Inside a robot's iron base, a 50 mm cable harness needs a guide that keeps it off the rough casting and steers it upward as it is pushed in by hand from the rear; in service the harness also twists ±180°, in air up to 45 °C. With x forward from the swivel axis and z up from the sole, the harness runs forward at y = 0, z = 48, then turns up on a 160 mm radius about x = -154, z = 208, above an as-cast floor at z = 18 that may vary by 1 mm. The guide enters from the rear through a passage 192 wide whose roof comes down to z = 82, and fixes to a rear-facing wall at x = -303 with two M6 screws on 22 mm washers, in threads at y = ±44, z = 96, while a shelf behind ends at x = -314; 150 are needed a year.

The harness needs a smooth floor and side walls along a straight run and into a bend, but no lid, since it must be free to twist. I make an open trough of 26.5 mm inner radius, which leaves 1.5 mm round the harness, with 2.5 mm walls.

It follows the harness's own line: 149 mm straight, then up the 160 mm bend. The bend is cut off level at z = 76, and the straight walls end lower, so the piece slides in under the roof at 82 with 6 mm to spare. The underside lies at z = 19, 1 mm above the nominal floor.

A 4 mm collar at the rear rises on both sides of the harness to the two threads. It is open at the top and ends 7 mm short of the shelf. Its holes are upright slots of 6.6 x 10, so the trough can be set to the floor as cast. The washers bridge the slots; a bare screw head of 10 mm would bear on only 1.7 mm of plastic on each side.

Trough, bend and collar are one piece in PA12, sintered from powder. At 150 a year a mould for this curved shape would be hard to repay. Sintered PA12 comes out grainy, so the trough must be vapour-smoothed before the harness may rub on it.

The harness slides in and twists over the trough's inner edges at both ends, and square ones would chafe its sleeve. The edge at the collar's rear face has a radius of 2 mm, which still leaves 0.5 mm of the floor's 2.5 mm flat, and the one at the end of the bend has 1 mm.

The part in build123d (millimetres):

```python
"""Harness liner. A smooth trough that keeps the harness off the iron, and steers it round its bend when it is drawn in"""

from math import acos, sin, tan
from build123d import *

CLEAR = {3: 3.4, 4: 4.5, 5: 5.5, 6: 6.6, 8: 9, 10: 11, 12: 13.5, 16: 17.5}
BOX_FRONT = -285
BOX_WALL = BOX_FRONT - 18
HARNESS_Z, HARNESS_BEND, HARNESS_X = 48, 160, 6  # the harness runs in at this height, and turns up in one bend to this place in the cable tube
LINER_R, LINER_T, LINER_TOP, LINER_COLLAR, LINER_SCREWS = 26.5, 2.5, 76, 4, [(y, 96) for y in (-44, 44)]  # the trough that it lies in


def down(z, x=0, y=0):
    return Plane((x, y, z), (1, 0, 0), (0, 0, -1))


def front(x, y=0, z=0):
    return Plane((x, y, z), (0, 1, 0), (1, 0, 0))


def centred(w, h, r=0):
    return oblong(-w / 2, w / 2, -h / 2, h / 2, r)


def rounded_path(points):
    """The corners (x, y) or (x, y, radius) of a closed outline as (start, middle, end) of their arcs."""
    spots, path = [Vector(p[0], p[1]) for p in points], []
    for k, p in enumerate(points):
        a, b = (spots[k - 1] - spots[k]).normalized(), (spots[(k + 1) % len(spots)] - spots[k]).normalized()
        r, half = p[2] if len(p) > 2 else 0, acos(max(-1, min(1, a.dot(b)))) / 2
        path.append((spots[k] + a * r / tan(half), spots[k] + (a + b).normalized() * (r / sin(half) - r), spots[k] + b * r / tan(half)) if r else (spots[k],) * 3)
    return path


def outline(points, at=Plane.XY):
    """A sketch through corners that may be rounded."""
    clockwise = sum(p[0] * q[1] - p[1] * q[0] for p, q in zip(points, [*points[1:], points[0]])) < 0
    path, edges = rounded_path(points[::-1] if clockwise else points), []
    for (a, m, b), (following, _, _) in zip(path, path[1:] + path[:1]):
        edges += [Edge.make_three_point_arc(a, m, b)] if a != b else []
        edges += [Edge.make_line(b, following)] if (following - b).length > 1e-6 else []
    return at * Face(Wire(edges))


def oblong(x0, x1, y0, y1, r=0):
    return [(x0, y0, r), (x1, y0, r), (x1, y1, r), (x0, y1, r)]


def prism(points, at, height, taper=0, mode=Mode.ADD):
    extrude(outline(points, at), height, dir=at.z_dir, taper=taper, mode=mode)


BEND_CENTRE = Vector(HARNESS_X - HARNESS_BEND, 0, HARNESS_Z + HARNESS_BEND)

start, outer = BOX_WALL - LINER_COLLAR, LINER_R + LINER_T
channel = lambda r, top: [(-r, -r, r), (r, -r, r), (r, top), (-r, top)]
section = lambda x: outline(channel(outer, 6), front(x, 0, HARNESS_Z)) - outline(channel(LINER_R, 7), front(x, 0, HARNESS_Z))
off_line = lambda p: Vector(p.Y, Vector(max(p.X - BEND_CENTRE.X, 0), p.Z - BEND_CENTRE.Z).length - HARNESS_BEND).length  # how far a point lies from the harness's line
inner_edges = lambda part: [e for e in part.edges() if off_line(e @ 0.5) < LINER_R + 0.1]
with BuildPart() as liner:
    extrude(section(BOX_WALL), BEND_CENTRE.X - BOX_WALL, dir=(1, 0, 0))
    revolve(section(BEND_CENTRE.X), Axis(BEND_CENTRE, (0, -1, 0)), 60)
    split(bisect_by=down(LINER_TOP))
    y, z = LINER_SCREWS[1]
    prism(oblong(-y - 13, y + 13, HARNESS_Z - outer, z + 13, 8), front(start), LINER_COLLAR)
    prism(channel(LINER_R, z), front(start, 0, HARNESS_Z), LINER_COLLAR, mode=Mode.SUBTRACT)
    for y, z in LINER_SCREWS:
        prism(centred(CLEAR[6], 10, CLEAR[6] / 2), front(start, y, z), LINER_COLLAR, mode=Mode.SUBTRACT)
    # the harness slides in and twists over both ends; each fillet runs on up the walls
    fillet([e for e in inner_edges(liner) if (e @ 0.5).X < start + 0.1], 2)
    fillet([e for e in inner_edges(liner) if (e @ 0.5).Z > LINER_TOP - 0.1], 1)

result = liner.part
```
